At the nose of a drilling spindle, a ball bearing 6007 and above it a thrust bearing 51107 sit on the same 35 mm shaft, and this part passes the drilling thrust from one to the other: 8 kN in work, and about 10 kN when the feed's overload clutch slips. Taking the top of the 6007 as zero, the thrust bearing's rotating washer, 52 mm across, starts at 3 mm, and the 6007's standing outer ring can float upward until it meets a step at 2 mm. The part turns with the spindle at up to 1,218 rpm in grease and may touch only the 6007's inner ring, whose face ends at a diameter of about 43.6 mm; yearly need 300.

Without a spacer, the 52 mm washer of the thrust bearing would turn against the standing outer ring of the 6007. A plain ring 3 mm thick prevents that. Even when the outer ring has floated up its full 2 mm, 1 mm of air remains.

The outside diameter is 42 mm, so the ring stays within the inner ring's 43.6 mm face. The bore of 35.1 mm slides over the 35 mm shaft, and the bearings' own bores do the centring.

All the thrust goes through the two end faces. Their edges are broken by 0.4 mm, which leaves a face from 35.9 to 41.2 mm diameter. The 6007's inner ring is itself rounded by about 1 mm at its bore, so the two touch only from about 37 to 41.2 mm, on 258 mm². At 10 kN that is 10,000 / 258 = 39 N/mm², which C45 carries without hardening. The ring is turned from bar.

The part in FreeCAD (millimetres):

```python
"""Nose spacer."""

import FreeCAD as App
import Part
from FreeCAD import Vector

BEARING = {"6003": (17, 35, 10), "6005": (25, 47, 12), "6006": (30, 55, 13), "6007": (35, 62, 14),
           "6008": (40, 68, 15), "6009": (45, 75, 16), "6012": (60, 95, 18), "6020": (100, 150, 24),
           "6204": (20, 47, 14), "7004 B": (20, 42, 12), "7006 B": (30, 55, 13), "61836": (180, 225, 22), "51106": (30, 47, 11), "51107": (35, 52, 12), "51120": (100, 135, 25)}
ABUTMENT = {"6003": 22, "6006": 37, "6007": 42, "6008": 44, "6009": 54, "6012": 70, "6204": 28.5, "7004 B": 26}  # shoulders at inner rings
SPACER_H = 3


def rims(shape, *places):
    """The round edges at these (diameter, z)."""
    return [edge for edge in shape.Edges if isinstance(edge.Curve, Part.Circle)
            and any(abs(2 * edge.Curve.Radius - d) < 0.005 and abs(edge.Curve.Center.z - z) < 0.005 for d, z in places)]


def ring(outside, inside, height, *broken):
    """broken: the diameters whose edges are chamfered."""
    part = Part.makeCylinder(outside / 2, height).cut(Part.makeCylinder(inside / 2, height))
    if broken:
        part = part.makeChamfer(0.4, rims(part, *((d, z) for d in broken for z in (0, height))))
    return part


outside = ABUTMENT["6007"]
shaft = BEARING["6007"][0]
length = SPACER_H

result = ring(outside, shaft + 0.1, length, outside, shaft + 0.1)
Part.show(result)
```
